This block gives lift in the bow of a flooded underwater vehicle, where two alike stand one behind the other on each side, and each pair must carry at least 0.75 kg in seawater at 1.0 MPa. Taking the hull's centre and middle planes as datum, the room on one side lies above a tunnel that reaches 41 up, outboard of a cable clamp that ends at 42, and inside a skin whose inner face is 116 up at the centre, falls at 3 degrees and rounds with radius 61 into a flank at 206; a 20 mm square rail runs through it, centred 129 out and 99 up. The first block is fixed to a flat bulkhead, which has an opening from 52 to 108 out and 50 to 96 up, and another from 122 to 188 out that ends 54 up; the next bulkhead is 202 ahead, and the last 65 of that must stay open for a key; 12 blocks are needed a year.

The foam must not crush at 1.0 MPa. Closed-cell PVC board of 160 kg/m³ crushes at 3.4 MPa and lifts 1.025 - 0.16 = 0.865 kg a litre.

The outline is constant along the hull, so each block is routed from board, 66 thick. Two of them take 132 of the bay's length and leave 70 for the key. The profile is symmetrical front to back, so a block turned round fits the opposite side.

The section runs from 52 to 197 out and starts 46 up, which clears the tunnel by about 5 and the clamp by 10. It stays 2 inside the skin along the back. A notch 40 wide with 10 mm corners clears the rail by 10 each side, but by only 0.5 underneath, so a length of rail is laid in place while the glue sets, lest the block stand too high for it.

That leaves about 7,800 mm². Times 66 it is 0.52 litre, or 0.45 kg of lift a block and 0.9 kg a side. There are no holes, since the flat faces are glued. The bulkhead's openings leave about 4,800 mm² of the first face for glue, which is ample for the pair's lift of 9 N.

CAD program (CadQuery, mm):

```python
"""Bow buoyancy block, port side: x runs out from the hull's centre plane, y up from its middle plane, and z forward from the block's aft face."""

import math
import cadquery as cq

HULL_W, HULL_H, EDGE_R, SKIN = 420, 240, 65, 4
CROWN = 3  # back, belly and front fall away from the centre line, as draft for the formed halves
RAIL = 20
RAIL_Y = 130
THIN_FOAM_T = 66
FOAM_CLEAR = 2
BOW_FOAM_YS = (52, 197)
BOW_FOAM_V = 46


def cos(degrees):
    return math.cos(math.radians(degrees))


def tan(degrees):
    return math.tan(math.radians(degrees))


def under_the_back(y, v):
    """The room under the port side of the back, outboard of y and above v, with a notch for the rail."""
    inset = SKIN + FOAM_CLEAR
    a, h = HULL_W / 2 - inset, HULL_H / 2 - inset / cos(CROWN)
    room = (
        cq.Workplane("XY")
        .polyline([(y, v), (a, v), (a, h - a * tan(CROWN)), (y, h - y * tan(CROWN))])
        .close()
        .extrude(THIN_FOAM_T)
        .edges("|Z")
        .edges(">XY")
        .fillet(EDGE_R - inset)
    )
    notch = (
        cq.Workplane("XY")
        .box(RAIL + 20, 2 * RAIL, THIN_FOAM_T, centered=(True, False, False))
        .edges("|Z")
        .fillet(10)
        .translate((0, -SKIN - RAIL - 0.5, 0))
        .rotate((0, 0, 0), (0, 0, 1), -CROWN)
        .translate((RAIL_Y, HULL_H / 2 - RAIL_Y * tan(CROWN), 0))
    )
    return room.cut(notch)


def bow_foam():
    """Over the lateral tunnel. Two blocks a side end 70 short of the next bulkhead, which leaves room for a key on its bolts."""
    inboard = cq.Workplane("XY").box(BOW_FOAM_YS[1], HULL_H, THIN_FOAM_T, centered=False)
    return under_the_back(BOW_FOAM_YS[0], BOW_FOAM_V).intersect(inboard)


result = bow_foam()
```
